- One of two rails on which a battery drawer slides out of a vehicle for service.
- Datum: the drawer's middle line and the top of the steel floor plate on which the runners stand.
- Each runner is welded to the floor plate along its foot.
- The drawer is 362 mm wide. Its underside lies 41 mm above the floor plate, so that it clears the sill of the end wall's opening by 1 mm.
- It reaches 470 mm inward from the end wall's inner face. A cross beam stands 537 mm in.
- The drawer must be guided sideways, with about 1 mm of play.
- It weighs 68 kg, shared by two runners; allow double for jolts, 670 N each.
- Dry, dusty hall. 400 runners a year.

Support and side guidance can come from one folded strip. I use 3 mm S235, laser-cut and bent twice: an upright that stands on the floor, a shelf at 41 mm, and a lip that rises 17 mm above the shelf's outer edge. The lip's inner face is 182 mm from the middle, 1 mm off the drawer's side.

The runner is 482 mm long. It starts at the end wall and carries the drawer over its whole length, well short of the cross beam.

With 670 N spread along the shelf, about 21 mm from the upright, the bend sees 14 N m on a section of 742 mm³, or 19 MPa. The reserve is for the moment when the drawer is half out and rests on the runner's end.

The section is constant and has no holes. Turned end for end, the same piece serves the other side.

CAD program (build123d, mm):

```python
"""Drawer runner."""

from itertools import pairwise
from build123d import *

FRAME_T = 3.04
FRAME_R = 3.5
GROUND_GAP = 30
BULKHEAD_Y = 730  # half the frame's length
FLOOR_TOP = GROUND_GAP + FRAME_T
INNER_Y = BULKHEAD_Y - FRAME_T
BATTERY = (175, 394, 190)
LINER_T = 3
TRAY_Z = 74
RUNNER_X, RUNNER_Y, RUNNER_GUIDE, RUNNER_PLAY = 140, 245, 20, 1
TRAY_X = BATTERY[0] + LINER_T + FRAME_T


def folded(line, t, radius, plane):
    """Section of a folded sheet that lies to the left of line; radius is the inside radius of all bends, or a list with one for each."""
    points = [Vector(p) for p in line]
    ways = [(b - a).normalized() for a, b in pairwise(points)]
    lefts = [Vector(-way.Y, way.X) for way in ways]
    shifts = [lefts[0], *((a + b) / (1 + a.dot(b)) for a, b in pairwise(lefts)), lefts[-1]]
    others = [p + shift * t for p, shift in zip(points, shifts)]
    radii = radius if isinstance(radius, list) else [radius] * len(line)
    with BuildSketch() as strip:
        Polygon(*points, *others[::-1], align=None)
        for k, r in zip(range(1, len(line) - 1), radii):
            inner, outer = (others[k], points[k]) if ways[k - 1].cross(ways[k]).Z > 0 else (points[k], others[k])
            fillet(strip.vertices().sort_by_distance(inner)[0], r)
            fillet(strip.vertices().sort_by_distance(outer)[0], r + t)
    return plane * strip.sketch


top, guide = TRAY_Z - FLOOR_TOP - FRAME_T, TRAY_X + RUNNER_PLAY + FRAME_T
with BuildPart() as runner:
    extrude(folded([(RUNNER_X, 0), (RUNNER_X, top), (guide, top), (guide, top + RUNNER_GUIDE)], FRAME_T, FRAME_R, Plane.XZ), (INNER_Y - RUNNER_Y) / 2, both=True)

result = runner.part
```
